This is one wall of a trench roller's frame, 200 a year. In mm from mid-wheelbase (x rearward) and the ground (z), it holds a 123.7 exciter boss at (60, 305), which shakes it with 10 kN at 70 Hz. Welded inside are a 139.7 tube round the boss, a plate (x -500 to -190, z 520 to 545, notched from x -438 to -328 round the front buffer), beams at x -15 to 5 (z 400 to 545), 216 to 236 and 440 to 460 (both z 363 to 465), and a scraper holder ending at (88, 217); outside, a packing plate covers x 186 to 490, z 341 to 451. M12 buffer bolts at (-383, 513) and (412, 513) bear on 10 thick seats inside the wall and need a socket from outside; the front seat, 80 across, is welded on, and two M10 bolts pass at (412 ± 15, 552) to hold the rear one. The rear drum, radius 175, turns about (338, 185). Beside it, the steered front yoke stays below z 451 and ahead of x -78; covers come down to z 573. Each end takes a 16 mm lashing link.

The wall has to reach down between the drums to the exciter, yet stay above both of them. I cut it from 20 mm S355 plate, which gives the outline and the large holes in one pass without tooling; the M10 holes are drilled.

Towards the front the lower edge lies at z 465, 14 above the yoke. A lobe drops to z 181 for the boss and the scraper holder, and its front edge at x -66 clears the yoke's sweep by 12. An arch of radius 205 leaves 30 over the rear drum. Between arch and boss hole 36 of metal remains. Level with the boss, the plate is 114 wide beside the hole, so 10,000/(114 × 20) = 4.4 MPa.

The boss hole is 124, a welding fit. Holes of 42 pass a socket to the buffer bolts. At each end a 70 × 26 slot with an 18 mouth takes the lashing link. The top stops at z 570, 3 under the covers.

The model, in OpenSCAD:

```openscad
// Left side plate. x runs rearward from mid-wheelbase, y up from the ground (the brief's z), and z outward from the inner face.
//
// What is cut only where side == FAR belongs to the right side plate.

$fn = 96;

CLEAR_10 = 11;
DRUM_D = 350;
PAD_H = 10;
AXLE_Z = DRUM_D / 2 + PAD_H;
WHEELBASE = 676;
REAR_X = WHEELBASE / 2;
SIDE_T = 20;
FRAME_NOSE = -580;
FRAME_TAIL = 545;
FRAME_TOP = 570;
FRAME_EDGE = 465;
LOBE_FRONT = -66;
LOBE_KNEE = 295;
LOBE_FOOT = 181;
LOBE_TOES = [20, 98];
DRUM_ARCH = 205;
HOOK_IN = 42;
HOOK_Z = 517;
HOOK_SLOT = [70, 26];
HOOK_MOUTH = 18;
BEAM_FACE = 122;
MOUNT_X = [-383, 412];
MOUNT_Z = 513;
MOUNT_ACCESS = 42;
LIMITER_BOLTS = 30;
LIMITER_BOLT_Z = 552;
EXCITER_X = 60;
EXCITER_Z = 305;
BOSS_D = 124;

step = FRAME_TAIL - 32;
heel = REAR_X + BEAM_FACE - 2;

function xy(c) = [c[0], c[1]];
function unit(v) = v / norm(v);

// Points of the arc of radius r that rounds corner p between its neighbours a and b.
function rounded(a, p, b, r) =
    let (
        u = unit(a - p),
        v = unit(b - p),
        half = acos(u * v) / 2,
        centre = p + unit(u + v) * r / sin(half),
        from = p + u * r / tan(half) - centre,
        start = atan2(from[1], from[0]),
        turn = (u[1] * v[0] - u[0] * v[1] > 0 ? 1 : -1) * (180 - 2 * half),
        n = ceil($fn * abs(turn) / 360)
    )
    [for (i = [0:n]) centre + r * [cos(start + turn * i / n), sin(start + turn * i / n)]];

// A polygon; a third number rounds that corner.
module outline(corners) {
    n = len(corners);
    polygon([
        for (i = [0:n - 1])
            let (c = corners[i])
            each len(c) > 2
                ? rounded(xy(corners[(i + n - 1) % n]), xy(c), xy(corners[(i + 1) % n]), c[2])
                : [c]
    ]);
}

module upright_slot(length, width) {
    hull()
        for (s = [-1, 1])
            translate([0, s * (length - width) / 2])
                circle(d = width);
}

linear_extrude(SIDE_T)
    difference() {
        outline([
            [FRAME_NOSE, FRAME_TOP, 15],
            [FRAME_TAIL, FRAME_TOP, 12],
            [FRAME_TAIL, FRAME_EDGE, 12],
            [step, FRAME_EDGE, 5],
            [step, FRAME_EDGE - 40, 10],
            [heel, FRAME_EDGE - 40, 5],
            [heel, 300],
            [200, 300],
            [LOBE_TOES[1], LOBE_FOOT, 15],
            [LOBE_TOES[0], LOBE_FOOT, 15],
            [LOBE_FRONT, LOBE_KNEE, 20],
            [LOBE_FRONT, FRAME_EDGE, 20],
            [FRAME_NOSE, FRAME_EDGE, 15]
        ]);

        translate([REAR_X, AXLE_Z])
            circle(DRUM_ARCH, $fn = 360);

        // lashing hooks
        for (hook = [[FRAME_NOSE, 1], [FRAME_TAIL, -1]]) {
            translate([hook[0] + hook[1] * HOOK_IN, HOOK_Z])
                upright_slot(HOOK_SLOT[0], HOOK_SLOT[1]);
            translate([hook[0], HOOK_Z])
                square([2 * HOOK_IN, HOOK_MOUTH], center = true);
        }

        for (x = MOUNT_X)
            translate([x, MOUNT_Z])
                circle(d = MOUNT_ACCESS);

        for (s = [-1, 1])
            translate([MOUNT_X[1] + s * LIMITER_BOLTS / 2, LIMITER_BOLT_Z])
                circle(d = CLEAR_10);

        translate([EXCITER_X, EXCITER_Z])
            circle(d = BOSS_D, $fn = 192);
    }
```
